This rod pushes a manipulator's lifting link from a 160 mm air cylinder. Distances run from the piston's front face, on which the rod bears.

- Piston: aluminium, with a blind M16 × 1.5 thread 27 mm deep.
- Rod end: its eye's centre is 419 mm away. The M30 × 2 thread opens 309 mm away and is 51 mm deep; a 15 mm locknut sits in front of it.
- Front cap: a dry bush and a wiper, both for a 35 mm rod. At the bottom of the stroke they lie between 245 and 287 mm. The stroke is 237 mm.
- Thrust is 16 kN at most, with up to 841 mm between the cylinder's two pins.
- There is cardboard dust in the air, and the bush is never oiled.
- 120 a year.

Buckling doesn't set the size. Even if the whole 841 mm between the pins were 35 mm rod, it would buckle only at about 216 kN, against 16. The diameter suits the bush, and leaves a shoulder behind the M30 thread.

The rod is C45 bright bar, turned and threaded at both ends, then ground undersize, hard-chromed and polished to 34.95 mm over the chrome. The chrome gives the dry bush and the wiper a surface that dust won't score quickly.

The ground length is 287 mm. At the bottom of the stroke it ends level with the cap's outer face, so the wiper never meets the thread.

The M16 thread is 24 mm long and stops short of the blind hole's end, so the shoulder takes the thrust. The M30 thread is 64 mm long: 42 go into the rod end, 15 take the nut, 3 remain for adjustment, and the last 4 are a relief groove. The M16 thread ends in one too.

The part in CadQuery (millimetres):

```python
"""Piston rod. z = 0 is the shoulder on the piston."""

import cadquery as cq

LEAD_IN = 0.5
ROD_D, ROD_L, ROD_INNER, ROD_OUTER = 35, 287, (16, 1.5, 24), (30, 2, 64)  # its threads: size, pitch, length


def relief(size, pitch):
    """Diameter and width of the groove in which a thread ends."""
    return size - 1.5 * pitch, 2 * pitch


(inner, inner_pitch, inner_l), (outer, outer_pitch, outer_l) = ROD_INNER, ROD_OUTER
(neck, wide), (outer_neck, outer_wide) = relief(inner, inner_pitch), relief(outer, outer_pitch)

inner_end = (
    cq.Workplane("XY", origin=(0, 0, -inner_l))
    .circle(inner / 2)
    .extrude(inner_l - wide)
    .edges("<Z")
    .chamfer(1.5)
    .faces(">Z")
    .workplane()
    .circle(neck / 2)
    .extrude(wide)
)
outer_end = (
    cq.Workplane("XY", origin=(0, 0, ROD_L))
    .circle(outer_neck / 2)
    .extrude(outer_wide)
    .faces(">Z")
    .workplane()
    .circle(outer / 2)
    .extrude(outer_l - outer_wide)
    .edges(">Z")
    .chamfer(1.5)
)
rod = (
    cq.Workplane("XY")
    .circle((ROD_D - 0.05) / 2)
    .extrude(ROD_L)
    .edges("<Z")
    .chamfer(LEAD_IN)
    .edges(">Z")
    .chamfer(1)
    .union(inner_end)
    .union(outer_end)
)

result = rod
```
